A 470 kg robot sweeper sometimes breaks down and has to be pulled home. It needs an anchor point low on each side of its tail.

- It joins the outer face of an upright steel side plate, 3 mm thick. A 2 mm floor meets the plate's inner face, with its top 78 mm above the ground; the anchor's underside lies at that height.
- Its middle is 37 mm ahead of the plate's rear end. The rear tyre begins 109 mm ahead of that end.
- The body's side is 139 mm out from the plate, and its lower edge 197 mm above the ground.
- It must take a hook or shackle up to 22 mm thick.
- Load: 2 kN in any direction, from towing the laden machine up a 6° slope with jerks.
- Rain, road salt and grit.
- 200 a year.

The load can come from any direction, so I size the eye for the worst one, a rope pulling straight up. It is a flat tongue of S235, 8 mm thick and 64 wide, on an upright bar of the same steel and width. Both are laser-cut, and powder coated with the chassis they are welded to.

The hole is 28 mm, which lets a 22 mm hook turn, and its centre is 38 mm from the bar. If the rope sits at the hole's outer edge, the lever is 52 mm: 2,000 × 52 over a section of 64 × 8²/6 = 683 mm³ gives 152 MPa at the root, below the 235 MPa yield. A 6 mm tongue would reach 271 MPa and bend.

The outer end is rounded, which leaves 18 mm of metal beside and beyond the hole and no corner to catch a leg. The root keeps its full 64 mm for the weld to the bar, and is bevelled so that the weld goes through all 8 mm.

The bar is there for the side plate. Welded straight to that plate, the tongue would put its 2,000 × 52 = 104,000 N mm into 3 mm of steel: even if 200 mm of its length shared the load, 200 × 3²/6 = 300 mm³ would see 347 MPa, and the plate would stay bent. So the bar, 10 mm thick, runs up the plate's outer face from the eye's underside to the chassis tube, 470 mm above the ground. It is 391 mm long, which leaves 1 mm under the tube for the weld to fill, and weighs 1.9 kg. It is welded all round to keep salt out from behind it.

A window in the bar, 47 mm above the eye's underside, clears a screw head of the bin's slide. The screw lies 7 mm to the rear of the eye's middle, but the window is 28 mm wide and central, so that one part serves both sides of the machine. After coating, sealant closes the joint round its edge. The 36 mm of bar left beside it have 36 × 10²/6 = 600 mm³. With a lever of 57 mm to the bar's mid-thickness, they see at most 2,000 × 57/600 = 190 MPa; an 8 mm bar could see 292 and bend. How plate and bar bend under an upward pull still needs a load test.

The part in FreeCAD (millimetres):

```python
"""Tow eye."""

import FreeCAD as App
import Part
from FreeCAD import Vector

TOW_W = 64
TOW_OUT = 48  # from the side plate
TOW_T = 8
TOW_HOLE = 28
BAR_T, BAR_L = 10, 391  # upright bar on the side plate, 1 short of the chassis tube
BAR_WINDOW = (28, 14, 47)  # width, height and level of its middle: clears a slide's screw head on either side of the machine


def make_tow_eye():
    length = TOW_OUT + TOW_W / 2
    plate = Part.makeBox(length, TOW_W, TOW_T, Vector(0, -TOW_W / 2, 0))
    corners = [e for e in plate.Edges if abs(e.CenterOfMass.x - length) < 0.01 and abs(e.CenterOfMass.z - TOW_T / 2) < 0.01]
    plate = plate.makeFillet(TOW_W / 2 - 2, corners)
    plate = plate.cut(Part.makeCylinder(TOW_HOLE / 2, 30, Vector(TOW_OUT, 0, -15)))

    bar = Part.makeBox(BAR_T, TOW_W, BAR_L, Vector(0, -TOW_W / 2, 0))  # keeps an upward pull from bending the side plate
    tow = plate.fuse(bar).removeSplitter()

    wide, high, level = BAR_WINDOW
    window = Part.makeBox(30, wide, high, Vector(-15, -wide / 2, level - high / 2))
    window = window.makeFillet(6, [e for e in window.Edges if abs(e.CenterOfMass.x) < 0.01 and e.BoundBox.XLength > 29])
    return tow.cut(window)


result = make_tow_eye()
Part.show(result)
```
